A robot wrist swings between two cheeks of a fork. A gearbox in one cheek drives and locates it; this part holds the ball bearing that supports the other side. Datum: the outer face of that cheek, z = 0, plus outward.

- The cheek is 7 mm thick, with a 74 mm hole and M3 threads on an 84 mm circle, at 30° steps.
- The bearing is 35 x 47 x 7 mm. It sits on the wrist's trunnion from z = 1 to 8.
- The trunnion continues outward at 34 mm diameter. Inside the cheek's hole, the heads of its screws turn with it on a 66 mm circle, and reach out to z = -3.
- The wrist grows and shrinks with heat, and this bearing mustn't fight the gearbox for its position.
- Room: 116 mm across, and out to z = 29.
- Radial load: 500 N, belt pull included.
- One per robot, 20 robots a year.

Since the gearbox already locates the wrist, the bearing's outer ring has to slide. Its bore is 47.02 mm, a close sliding fit, and ends 0.8 mm beyond the ring. A 2.2 mm lip with a 43 mm opening closes the outer end and lets the trunnion through.

The bearing lies outside the cheek, so the body is an 11 mm flange, 95 mm across. A 2 mm spigot of 73.96 mm centres it in the cheek's hole. Six M3 screws are enough, so it uses every second thread.

Spigot and bearing bore must be concentric, and both face the same way. Turning cuts them in one set-up from 6061-T6 bar; the screw holes are drilled afterwards. The load presses on the bore with only 500 / (47 x 7) = 1.5 MPa, so aluminium needs no steel liner.

CAD program (FreeCAD, mm):

```python
"""Bearing carrier. Here z = 0 is the middle of the fork, and the cheek's outer face lies at z = 58; plus is outward."""

import math
import FreeCAD as App
import Part
from FreeCAD import Vector

CLEAR = {3: 3.4, 4: 4.5, 5: 5.5, 6: 6.6, 8: 9, 10: 11, 12: 13.5, 16: 17.5, 20: 22}  # ISO 273 medium
FIT = 0.04  # play of a pilot, taken off the shaft
LEAD_IN = 0.5


def ring(circle, count):
    """Points spread evenly on a bolt circle."""
    turns = [math.radians(360 * k / count) for k in range(count)]
    return [Vector(circle / 2 * math.cos(t), circle / 2 * math.sin(t), 0) for t in turns]


WAVE_20 = {"od": 95, "circle": 84, "body": 74}  # the wrist's gearbox; both cheeks have its hole and threads
WAVE_SCREWS = 12
CHEEK_Z = 58
SUPPORT_BEARING, SUPPORT_Z, CARRIER_Z, CARRIER_T = (35, 47, 7), 59, 56, 11  # 6807
SUPPORT_FLOAT = 0.8  # its outer ring slides in the carrier, as the gearbox locates the wrist


def post(diameter, start, end):
    """A cylinder along z."""
    return Part.makeCylinder(diameter / 2, abs(end - start), Vector(0, 0, min(start, end)))


def turned(*profile):
    """The solid of a closed (radius, z) outline."""
    points = [Vector(r, 0, z) for r, z in profile]
    outline = Part.Face(Part.makePolygon(points + points[:1]))
    return outline.revolve(Vector(0, 0, 0), Vector(0, 0, 1), 360)


def bore(diameter, face, floor):
    """A machined bore from its face to its floor, with a lead-in."""
    way = math.copysign(LEAD_IN, floor - face)
    return turned((0, face), (diameter / 2 + LEAD_IN, face), (diameter / 2, face + way), (diameter / 2, floor), (0, floor))


top = CHEEK_Z + CARRIER_T

part = post(WAVE_20["body"] - FIT, CARRIER_Z, CHEEK_Z)
part = part.makeChamfer(LEAD_IN, [min(part.Edges, key=lambda e: e.CenterOfMass.z)])
part = part.fuse(post(WAVE_20["od"], CHEEK_Z, top)).removeSplitter()
part = part.cut(post(SUPPORT_BEARING[1] - 4, CARRIER_Z - 1, top + 1))
part = part.cut(bore(SUPPORT_BEARING[1] + FIT / 2, CARRIER_Z, SUPPORT_Z + SUPPORT_BEARING[2] + SUPPORT_FLOAT))
screw_hole = post(CLEAR[3], CHEEK_Z - 1, top + 1)
part = part.cut([screw_hole.translated(p) for p in ring(WAVE_20["circle"], WAVE_SCREWS // 2)])

result = part
Part.show(result)
```
